A small press has a table that rolls on two parallel tracks, and this part is the left one. It stands on a flat deck 400 mm long; measured from the machine's centreline its inner face lies at 20 mm and its outer face at 40 mm, and its top is 40 mm above the deck. Two V-wheels of 24 mm diameter, 64 mm apart and with 45° flanks, run along its outer face 30 mm above the deck, between 123 and 312 mm from the front. Three corner brackets bear on the same face at 10, 150 and 350 mm, with M5 screw holes 10 mm above the deck. When the press works, a pad 30 mm long lands on the top with 147.5 N. A drive plate travels beside the inner face, up to 395 mm from the front. The room is dry and dusty, and 100 are needed a year.

The wheels need a straight V-groove at 30 mm and the brackets a fixing line at 10 mm. A 20 × 40 mm V-slot extrusion in 6063, stood on edge, has slots at exactly these two heights. The upper slot's mouth narrows at 45° from 9.2 to 6.2 mm and serves as the running track; the lower one takes the brackets' nuts. So the rail needs only two saw cuts and a 0.3 mm chamfer on the edges of the ends, which the program leaves undrawn, whereas a milled bar would need both grooves cut over its whole length.

The length is 400 mm, equal to the deck. The drive plate, which reaches 395 mm, therefore never passes a rail end that it could catch on.

The landing pad meets two lands beside the top slot, together about 9.8 mm wide. Over 30 mm that is 294 mm², so 147.5 N gives 0.5 MPa, which is negligible for aluminium.

CAD program (CadQuery, mm):

```python
"""Track rail. x = 0 is its middle, 30 to the left of the machine's centreline, and its outer face looks to -x; y runs from the front and z from the deck."""

import cadquery as cq

Y = (0, 1, 0)
Z = (0, 0, 1)
CELL, CORE_HOLE, PROFILE_R = 20, 4.2, 0.5
SLOT_MOUTH, SLOT_NECK, SLOT_WIDE, SLOT_FLOOR = 9.2, 6.2, 11, 5.6
LIP, SLOT_DEPTH, SLOT_LINE = 1.8, 6.1, 0.3
VOID = [(6.1, 2.8), (2.7, 6.2), (2.7, 8.2)]  # a quarter of the hollow between two cells
BASE = 400
RAIL_L = BASE  # the drive plate stays between the rails over its whole stroke, so it passes no edge


def v_slot(cells):
    """Section of a V-slot extrusion, its cells in a row along x."""
    top = CELL / 2
    floor = top - SLOT_DEPTH
    flank = [(SLOT_LINE, floor), (SLOT_FLOOR / 2, floor), (SLOT_WIDE / 2, floor + (SLOT_WIDE - SLOT_FLOOR) / 2), (SLOT_WIDE / 2, top - LIP),
             (SLOT_NECK / 2, top - LIP), (SLOT_NECK / 2, top - (SLOT_MOUTH - SLOT_NECK) / 2), (SLOT_MOUTH / 2, top)]
    slot = [(0, floor - SLOT_LINE), *flank, *[(-x, y) for x, y in reversed(flank)]]
    upper = VOID + [(-x, y) for x, y in reversed(VOID)]
    hollow = upper + [(-x, -y) for x, y in upper]
    middles = [(k - (cells - 1) / 2) * CELL for k in range(cells)]
    turns = [(x, turn) for x in middles for turn in (0, 180)] + [(middles[0], 90), (middles[-1], -90)]
    return (
        cq.Sketch()
        .rect(cells * CELL, CELL)
        .vertices()
        .fillet(PROFILE_R)
        .reset()
        .push([cq.Location((x, 0, 0), (0, 0, 1), turn) for x, turn in turns])
        .polygon([*slot, slot[0]], mode="s")
        .reset()
        .push([(x, 0) for x in middles])
        .circle(CORE_HOLE / 2, mode="s")
        .reset()
        .push([(x + CELL / 2, 0) for x in middles[:-1]])
        .polygon([*hollow, hollow[0]], mode="s")
        .reset()
    )


ON_EDGE = cq.Plane(origin=(0, 0, CELL), xDir=Z, normal=Y)

rail = cq.Workplane(ON_EDGE).placeSketch(v_slot(2)).extrude(RAIL_L)

result = rail
```
